- One side of a drone's landing gear: front leg, skid and rear leg. Datum: the ground under the aircraft's middle; x along, y outward, z up, in mm.
- Top: two sockets at x ±202, y 133, bored 19.3, open at z 493 and closed at z 523. An M4 bolt crosses each along y at z 511.
- Clamps bored 19.05 grip straight leg at (±250, 156, 357), (343, 199, 122), (−312, 185, 200) and (±329, 193, 157).
- Rubber foot sleeves, 33 across and 38 long, sit at x ±245, y 219, with their axis at z 16.5.
- Load: 490 N up at each foot in a hard landing.
- Rough, wet ground; within 60 mm of the middle, stones up to 100 mm high mustn't touch.
- Two per aircraft, 600 a year.

All the clamp points lie on straight lines, so one tube can make both legs and the skid, with no joint near the ground. I use 6061 tube, 19.05 mm with a 1.6 mm wall. It is bent in the softer T4 temper, because the bends are only 55 mm in radius, then aged to T6 and drilled in a jig.

The tube goes straight into the socket and bears on its floor, so the bolt only keeps it in. The first bend starts about 3 mm below the socket's mouth. From there the leg runs out and down to the lower bend, and the skid turns back inward to the foot. The foot stands 115 mm inside that bend, so 490 N gives 56 N m. Over a section modulus of 353 mm³ that is about 160 MPa, against a yield of 240 MPa.

In the middle the skid rises to z 120, which leaves 110 mm under the tube. On level ground the aircraft stands on its four feet only.

The model, in CadQuery:

```python
"""Skid hoop."""

import cadquery as cq

CLEAR = {3: 3.4, 4: 4.5, 5: 5.5, 6: 6.6}
LEG_D, LEG_WALL, LEG_R = 19.05, 1.6, 55
LEG_X, LEG_Y, LEG_TOP, LEG_KNEE = 202, 133, 523, 478
SKID_Y, SKID_Z, SKID_END = 219, 16.5, 385
HUMP_Z, HUMP_FOOT, HUMP_TOP = 120, 156, 92
SOCKET_BOLT_Z = 511
SIDES = (-1, 1)


def along(points, radius):
    """A path of straights and bends."""
    return cq.Wire.makePolygon([cq.Vector(*p) for p in points]).fillet(radius)


def on_leg(end, side, z):
    """The point of a leg's axis at that height."""
    part = (LEG_KNEE - z) / (LEG_KNEE - SKID_Z)
    return cq.Vector(end * (LEG_X + (SKID_END - LEG_X) * part), side * (LEG_Y + (SKID_Y - LEG_Y) * part), z)


def hoop_corners():
    """The corners of a hoop's centre line, from the front socket to the rear."""
    hump_y = on_leg(1, 1, HUMP_Z).y
    half = [(LEG_X, LEG_Y, LEG_TOP), (LEG_X, LEG_Y, LEG_KNEE), (SKID_END, SKID_Y, SKID_Z), (HUMP_FOOT, SKID_Y, SKID_Z), (HUMP_TOP, hump_y, HUMP_Z)]
    return [(-x, y, z) for x, y, z in half] + half[::-1]


path = along(hoop_corners(), LEG_R)
hoop = (
    cq.Workplane("XY", origin=(-LEG_X, LEG_Y, LEG_TOP))
    .circle(LEG_D / 2)
    .circle(LEG_D / 2 - LEG_WALL)
    .sweep(path, transition="transformed")
)
bolts = (
    cq.Workplane("XZ", origin=(0, LEG_Y, 0))
    .pushPoints([(end * LEG_X, SOCKET_BOLT_Z) for end in SIDES])
    .circle(CLEAR[4] / 2)
    .extrude(LEG_D, both=True)
)

result = hoop.cut(bolts)
```
